This hollow shaft is the turning root of a robot's forearm. It slides into its housing from the front. Datum: the front face of the front bearing; forward is positive.

- Front bearing 180 × 225 × 22 behind the datum; a seal for Ø200 from 0 to 15.
- Rear bearing 150 × 190 × 20, from −382 to −362.
- The driving gear's face at −383: a Ø96 pilot 10 long, sixteen M8 screws on a 60 radius, and an O-ring 96 × 2.5 that keeps oil out of the bore.
- The next forearm piece at +365: a Ø176 recess 6 deep, twelve M12 threads on a 107 radius in threes about the diagonals, 16° apart, and a Ø8 dowel at the top of that circle.
- On top at +28: a reamed Ø6 seat, 8 deep, for the gauge that sets the forearm's zero.
- On either side at +285: a flat pad, 104 from the axis, with two M6 threads 22 apart along the shaft.

It bears 4 kNm of bending at the front bearing and 2.8 kNm of torque. A 15 mm cable bundle runs through, and hands must reach it near +137. 1,500 a year.

Because the shaft enters from the front, its diameters inside the housing may only grow in that direction: Ø150 through the rear bearing, Ø180 at the front one, Ø200 under the seal.

Ductile iron, sand-cast round a core, gives a bore that widens with the outside, which no boring bar would do cheaply. Journals and flange are then turned.

The weakest ring is Ø150 over Ø132, between the bearings. Its section modulus is about 133,000 mm³, so 4 kNm gives 30 MPa, and the torque adds about 11 MPa of shear. The body ahead has walls of 8 to 9 mm.

Two windows, 104 × 66, face each other at +137, so the cable can be guided with both hands. Raised pads round them take flat lids.

The front flange is Ø240 and 22 thick. A 5 mm spigot centres the joint, so the dowel needs only a radial slot to fix the angle. At the rear the bore narrows to Ø90, which leaves metal for the gear's M8 threads.

CAD program (FreeCAD, mm):

```python
"""Tube shaft. X runs forward along its axis and Z up; the brief's datum, the front face of the front bearing, lies at x = 275."""

import math
import FreeCAD as App
import Part
from FreeCAD import Vector

PITCH = {6: 1, 8: 1.25}
CLEARANCE = {12: 13.5}  # ISO 273
LEAD_IN = 0.8
PILOT_PLAY = 0.06
DRILL_POINT = 118
DOWEL = (8, 20)
SLOT_TRAVEL = 2
RIM_BREAK = 0.5
X, Y, Z = Vector(1, 0, 0), Vector(0, 1, 0), Vector(0, 0, 1)


def ring(r, angles, x):
    """Places round the shaft's axis, at that x."""
    return [Vector(x, r * math.cos(math.radians(a)), r * math.sin(math.radians(a))) for a in angles]


def oblong(size, r, x):
    """A rounded rectangle about (x, 0)."""
    u, v = size[0] / 2, size[1] / 2
    return [(x - u, -v, r), (x + u, -v, r), (x + u, v, r), (x - u, v, r)]


DIAGONALS = (45, 135, 225, 315)
SQUEEZED = 0.8
BARREL_FRONT = 290
FRONT_BEARING = (180, 225, 22)
REAR_BEARING = (150, 190, 20)
FRONT_SEAL = (200, 230, 15)
SHAFT_END = -108
EXTENSION_X, TUBE_R, JOINT_R, JOINT_T, SPIGOT_D, SPIGOT, WHEEL_PILOT_D = 640, 95, 120, 22, 176, 5, 96
WHEEL_PILOT, WHEEL_O_RING = 10, (WHEEL_PILOT_D, 2.5)  # the O-ring keeps the driving gear's oil out of the cable bore
WHEEL_O_RING_SEAT = (WHEEL_PILOT_D + 2 * SQUEEZED * WHEEL_O_RING[1], 3.3)  # diameter, depth
HATCH_X, HATCH_Y = 412, 112
HATCH_OUTLINE = [(-86, 0, 20), (-46, -46, 20), (58, -46, 20), (80, -24, 16), (80, 24, 16), (58, 46, 20), (-46, 46, 20)]
HATCH_SCREWS = [(-66, 0), (68, -15), (68, 15)]
JOINT_ANGLES = [group + 16 * k for group in DIAGONALS for k in (-1, 0, 1)]
TUBE_PAD_X, TUBE_PAD_Y = 560, 104


def outline(corners):
    """A flat face through corners, each rounded by its radius."""
    points, edges, ends = [Vector(c[0], c[1], 0) for c in corners], [], []
    for k, corner in enumerate(corners):
        here, r = points[k], corner[2] if len(corner) > 2 else 0
        if not r:
            ends.append((here,))
            continue
        back = (points[k - 1] - here).normalize()
        on = (points[(k + 1) % len(points)] - here).normalize()
        half = back.getAngle(on) / 2
        ends.append((here + back * (r / math.tan(half)),
                     here + (back + on).normalize() * (r / math.sin(half) - r),
                     here + on * (r / math.tan(half))))
    for k, corner in enumerate(ends):
        if len(corner) > 1:
            edges.append(Part.Arc(*corner).toShape())
        edges.append(Part.LineSegment(corner[-1], ends[(k + 1) % len(ends)][0]).toShape())
    return Part.Face(Part.Wire(edges))


def upright(corners, y):
    """The face through corners (x, z), at that y."""
    return outline(corners).rotated(Vector(0, 0, 0), X, 90).translated(Vector(0, y, 0))


def blend(*sections):
    """Lofts through sections (y, corners)."""
    return Part.makeLoft([upright(corners, y).OuterWire for y, corners in sections], True, True)


def spun(profile):
    """Revolves a profile of (radius, x) about the shaft's axis."""
    return outline([(x, r, *rest) for r, x, *rest in profile]).revolve(Vector(0, 0, 0), X, 360)


def drill_point(r):
    return r / math.tan(math.radians(DRILL_POINT / 2))


def blind(at, way, d, depth):
    """A tapped blind hole, drilled three pitches past its thread."""
    core = {6: 5, 8: 6.8}[d] / 2
    shoulder = depth + 3 * PITCH[d] - drill_point(core)
    thread = Part.makeCylinder(d / 2, depth, at, way)
    drilled = Part.makeCylinder(core, shoulder - depth, at + way * depth, way)
    tip = Part.makeCone(core, 0, drill_point(core), at + way * shoulder, way)
    return thread.fuse(drilled).fuse(tip)


SEAL_X = BARREL_FRONT - FRONT_SEAL[2]
FLANGE_X = EXTENSION_X - JOINT_T
SPIGOT_R = (SPIGOT_D - PILOT_PLAY) / 2
SPIGOT_END = EXTENSION_X + SPIGOT
SHAFT_JOURNALS = [
    (REAR_BEARING[0] / 2 - LEAD_IN, SHAFT_END), (REAR_BEARING[0] / 2, SHAFT_END + LEAD_IN), (REAR_BEARING[0] / 2, 238),
    (FRONT_BEARING[0] / 2 - LEAD_IN, 238), (FRONT_BEARING[0] / 2, 238 + LEAD_IN), (FRONT_BEARING[0] / 2, SEAL_X),
    (FRONT_SEAL[0] / 2 - LEAD_IN, SEAL_X), (FRONT_SEAL[0] / 2, SEAL_X + LEAD_IN), (FRONT_SEAL[0] / 2, BARREL_FRONT + 4),
    (125 - LEAD_IN, BARREL_FRONT + 4), (125, BARREL_FRONT + 4 + LEAD_IN),
]
SHAFT_FLANGE = [
    (JOINT_R - RIM_BREAK, FLANGE_X), (JOINT_R, FLANGE_X + RIM_BREAK),
    (JOINT_R, EXTENSION_X - RIM_BREAK), (JOINT_R - RIM_BREAK, EXTENSION_X),
    (SPIGOT_R, EXTENSION_X), (SPIGOT_R, SPIGOT_END - LEAD_IN), (SPIGOT_R - LEAD_IN, SPIGOT_END),
]
O_RING_R, O_RING_END = WHEEL_O_RING_SEAT[0] / 2, SHAFT_END + WHEEL_O_RING_SEAT[1]
PILOT_R, PILOT_END = WHEEL_PILOT_D / 2, SHAFT_END + WHEEL_PILOT + 1
SHAFT_SEATS = [
    (0, SHAFT_END), (O_RING_R + LEAD_IN, SHAFT_END), (O_RING_R, SHAFT_END + LEAD_IN), (O_RING_R, O_RING_END),
    (PILOT_R + LEAD_IN, O_RING_END), (PILOT_R, O_RING_END + LEAD_IN), (PILOT_R, PILOT_END), (0, PILOT_END),
]
SHAFT_BORE = [(45, SHAFT_END), (45, -72, 10), (66, -50, 10), (66, 244, 20), (99, 326, 20), (96, 485, 40), (87, 570, 40), (87, 605, 10), (82, 620, 10), (82, SPIGOT_END)]
# The turned step behind the flange
FLANGE_ROOT = [(TUBE_R, FLANGE_X - 5), (TUBE_R + 1, FLANGE_X - 3), (TUBE_R + 1, FLANGE_X)]

shaft = spun([(0, SHAFT_END), *SHAFT_JOURNALS, (125, 316, 5), (108, 324, 10), (104, 490, 200), (TUBE_R, 570, 200), *FLANGE_ROOT, *SHAFT_FLANGE, (0, SPIGOT_END)])
for side in (-1, 1):
    hatch = blend(*((side * y, [(HATCH_X + u * grow, v * grow, r * grow) for u, v, r in HATCH_OUTLINE]) for y, grow in ((80, 1.16), (HATCH_Y, 1.06))))
    pad = blend(*((side * y, oblong(size, 13, TUBE_PAD_X)) for y, size in ((88, (60, 40)), (TUBE_PAD_Y, (52, 30)))))
    shaft = shaft.fuse(hatch).fuse(pad)
shaft = shaft.removeSplitter()

shaft = shaft.cut(spun([(0, SHAFT_END), *SHAFT_BORE, (0, SPIGOT_END)]))
shaft = shaft.cut(upright(oblong((104, 66), 24, HATCH_X), -HATCH_Y).extrude(Y * (2 * HATCH_Y)))
shaft = shaft.cut(spun(SHAFT_SEATS))

# The joint's dowel slot is radial, as the spigot centres the joint
r, low, high = DOWEL[0] / 2, 107 - SLOT_TRAVEL, 107 + SLOT_TRAVEL
floor = EXTENSION_X - DOWEL[1] / 2 - 2
slot = Part.Wire([
    Part.LineSegment(Vector(floor, r, low), Vector(floor, r, high)).toShape(),
    Part.Arc(Vector(floor, r, high), Vector(floor, 0, high + r), Vector(floor, -r, high)).toShape(),
    Part.LineSegment(Vector(floor, -r, high), Vector(floor, -r, low)).toShape(),
    Part.Arc(Vector(floor, -r, low), Vector(floor, 0, low - r), Vector(floor, r, low)).toShape(),
])
holes = [Part.Face(slot).extrude(X * (EXTENSION_X - floor))]

# Driving gear and extension screws
holes += [blind(at, X, 8, 25) for at in ring(60, [22.5 * k for k in range(16)], SHAFT_END)]
holes += [Part.makeCylinder(CLEARANCE[12] / 2, JOINT_T, at, X) for at in ring(107, JOINT_ANGLES, FLANGE_X)]

# Hatch and tube pad screws
for side in (-1, 1):
    inward = Vector(0, -side, 0)
    holes += [Part.makeCylinder(3, 19, Vector(HATCH_X + u, side * HATCH_Y, v), inward) for u, v in HATCH_SCREWS]
    holes += [blind(Vector(TUBE_PAD_X + u, side * TUBE_PAD_Y, 0), inward, 6, 9) for u in (11, -11)]

# A reamed calibration seat, 8 deep from the top of the collar
seat_floor = Vector(303, 0, 125 - 8)
holes.append(Part.makeCylinder(3, 8 + 1, seat_floor, Z).fuse(Part.makeCone(3, 0, drill_point(3), seat_floor, Z * -1)))

for hole in holes:
    shaft = shaft.cut(hole)

result = shaft
Part.show(result)
```
